A toy robot's right hip needs a cover that hides the end of the leg's shaft and keeps fingers off the thigh. Measure x outward from the robot's centre plane, y to its back, z up from the floor.

The chest's side face is at x = 17. It carries a round bulge, 23.8 mm across about y −1, z 70.5, which your piece continues. The face has a 1.6 mm hole at y −1.9, z 71.4 and a 2.1 mm hole at y −1, z 77.2. Below z = 68.8 the chest is notched in to x = 13.4 and back to y = 6.8. Inward of the notch its underside is at z = 65.75, and the gearbox inside it reaches out to x = 10.2. Behind your piece the backpack's front stands at about y = 6.9, out to x = 21.3.

The thigh reaches out to x = 24.3. It swings 70° forward about y −4.5, z 57.5, its top is at z = 66.8 and its lower front corner at y −13.9, z 47.2. Its shaft ends at x = 25.5. A hand swings past at x = 29.3. Children may lift the robot, 1.4 N, by this cover. We need 200,000 a year.

The cover is an arch over the thigh with a round cap above it, in one ABS moulding with walls of about 1.3 mm. ABS takes knocks, and the volume pays for a mould.

The arch stays 0.3 mm clear of the shaft's end and ends at x = 27.7, inside the hand's path. Its front is open up to about z = 64.5, because in a full kick the thigh's lower front corner rises to z = 63, and its front face, behind that corner, passes through the mouth at z = 64. That leaves about 0.5 mm.

The cap starts 23.2 mm across, just inside the chest's bulge, and narrows to 16.4 mm. Its rear is cut flat at y = 6.15, clear of the backpack. It holds a 6.5 mm boss with a sunk seat for a 2 mm tapping screw into the 1.6 mm hole. A 2 mm peg enters the other hole, 5.9 mm away, so the cover can't turn about its screw. The rear mouth's upper edge leans 3°, so that the mould's halves don't rub where they shut on each other.

The model, in CadQuery:

```python
"""Hip guard right.

Modelled with x outward, as the left one, then mirrored: in the result, outward is -x.
"""

import math
import cadquery as cq

WALL = 1.3
RIB = 1.1
DRAFT = 0.8  # degrees
PIN_DRAFT = 0.6  # degrees, on bosses and in wells
SHUT_DRAFT = 3  # degrees, on the edges of openings where the two halves of a mould shut on each other
CLEAR_D = 2.2
WELL_D = 4.3
TUBE_D = WELL_D + 2 * RIB


def polar(centre, r, angle):
    return (centre[0] + r * math.cos(math.radians(angle)), centre[1] + r * math.sin(math.radians(angle)))


TORSO_X = 17
PACK_Y = 6.3
WEB_X = 10.5
GUARD_SCREW, GUARD_SEAT_X, GUARD_PEG = (-1.9, 71.4), 19.7, (-1, 77.2)
GUARD_X, GUARD_Z = 13.5, 68.6
GUARD_SEAM = TORSO_X + 0.1
GUARD_FRONT = [(GUARD_X, GUARD_Z - 0.06), (GUARD_SEAM, GUARD_Z), (24.2, GUARD_Z - 0.1, 1.4), (26.6, 63.8, 7), (27.7, 55.2), (GUARD_X, 55)]
GUARD_SIDE = [(-16.1, 50), (-15.2, 70), (PACK_Y - 0.1, 70), (PACK_Y - 0.1, 66.5), (-3.5, 50)]
BULGE, BULGE_X = (-1, 70.5), 22.4


def outline(points, inset=0):
    """The corners (y, z) of a closed line, drawn inset from the given ones."""
    spots = [cq.Vector(*p) for p in points]
    hand = math.copysign(1, sum(a.cross(b).z for a, b in zip(spots, spots[1:] + spots[:1])))
    corners = []
    for k, p in enumerate(spots):
        a, b = (p - spots[k - 1]).normalized(), (spots[(k + 1) % len(spots)] - p).normalized()
        q = p + cq.Vector(-a.y - b.y, a.x + b.x) * (hand * inset / (1 + a.dot(b)))
        corners.append((q.x, q.y))
    return corners


def rect(u0, u1, v0, v1):
    return [(u0, v0), (u1, v0), (u1, v1), (u0, v1)]


def lofted(rows):
    """A solid through rows of (x, outline, inset)."""
    wires = [cq.Wire.makePolygon([cq.Vector(x, y, z) for y, z in outline(points, inset)], close=True) for x, points, inset in rows]
    return cq.Workplane(obj=cq.Solid.makeLoft(wires, True))


def rise(length, angle=DRAFT):
    return abs(length) * math.tan(math.radians(angle))


def pad(points, start, end, draft=DRAFT):
    """An outline extruded along x from start to end, narrowing by the draft."""
    return lofted([(start, points, 0), (end, points, rise(end - start, draft))])


def slab(points, start, end):
    """A profile of corners (x, z, radius) extruded along y from start to end."""
    solid = cq.Workplane("XZ", origin=(0, start, 0)).polyline([p[:2] for p in points]).close().extrude(start - end)
    for x, z, radius in [p for p in points if len(p) > 2]:
        solid = solid.edges(cq.selectors.NearestToPointSelector((x, (start + end) / 2, z))).fillet(radius)
    return solid


def post(at, d, start, end, tip=None):
    """A round boss or well along x, d across at its end and wider by the draft at its start; or a cone from d to tip."""
    wide, narrow = (d + 2 * rise(end - start, PIN_DRAFT), d) if tip is None else (d, tip)
    return cq.Workplane(obj=cq.Solid.makeCone(wide / 2, narrow / 2, abs(end - start), cq.Vector(start, *at), cq.Vector(end - start, 0, 0)))


def turned(at, angle, points):
    """An outline turned by an angle and moved to a place."""
    return [polar(polar(at, p[0], angle), p[1], angle + 90) for p in points]


def guard_arch():
    """The room for the thigh under a hip guard, and its mouths at front and rear, whose upper edges lean for the mould."""
    roof = [(10, GUARD_Z - 1.2), (23.3, GUARD_Z - 1.35, 1), (25.2, 63.4, 6), (26.3, 55), (26.3, 50), (10, 50)]
    lip = [(10, 64.6), (GUARD_SEAM, 64.5), (22.6, 64.2), (24.6, 60.4), (25.2, 55), (25.2, 50), (10, 50)]
    return (slab(roof, -20, 12).intersect(pad(rect(-14.2, 14, 40, 80), 10, 28, draft=PIN_DRAFT)), slab(lip, -20, 0),
            pad(rect(PACK_Y - 0.7, 12, 66.9, roof[1][1]), 22.5, 10, draft=-SHUT_DRAFT))


def make_hip_guard_left():
    guard = slab(GUARD_FRONT, -20, 10).intersect(lofted([(x, GUARD_SIDE, rise(x - GUARD_SEAM)) for x in (GUARD_X - 1, GUARD_SEAM, 30)]))
    guard = (
        guard.edges()
        .filter(lambda e: e.Center().y < -14 and e.Center().z > 57 and e.Center().x > GUARD_X + 1 and abs(e.Center().x - GUARD_SEAM) > 0.1)
        .chamfer(0.5)
    )
    bulge = post(BULGE, 23.2, GUARD_SEAM, BULGE_X, 16.4).faces(">X").edges().fillet(0.6)
    guard = guard.union(bulge.intersect(pad(rect(-20, PACK_Y - 0.15, GUARD_Z - 0.7, 90), TORSO_X, 30)))
    for room in guard_arch():
        guard = guard.cut(room)
    guard = guard.union(pad(rect(-15.25, -14.1, 64.55, 65.7), GUARD_X + 0.5, WEB_X, draft=0))  # tip that runs under the chest
    hollow = post(BULGE, 21.3, TORSO_X - 0.9, BULGE_X - WALL, 14.9)
    guard = guard.cut(hollow.intersect(pad(rect(-20, PACK_Y - 1.4, GUARD_Z + 0.1, 90), TORSO_X - 1, 30)))
    guard = guard.union(post(GUARD_SCREW, TUBE_D, BULGE_X - 0.8, GUARD_SEAM)).union(post(GUARD_PEG, 2, BULGE_X - 0.9, TORSO_X - 1, 1.9))
    guard = guard.cut(post(GUARD_SCREW, WELL_D, 24, GUARD_SEAT_X))
    guard = guard.cut(cq.Workplane("YZ", origin=(TORSO_X, 0, 0)).moveTo(*GUARD_SCREW).circle(CLEAR_D / 2).extrude(21 - TORSO_X))
    for a in (113, 176):
        guard = guard.cut(pad(turned(BULGE, a, [(8.7, 0), (10.8, -0.9), (10.8, 0.9)]), 23, 20.4))
    return guard


part = make_hip_guard_left()

result = part.mirror("YZ")
```
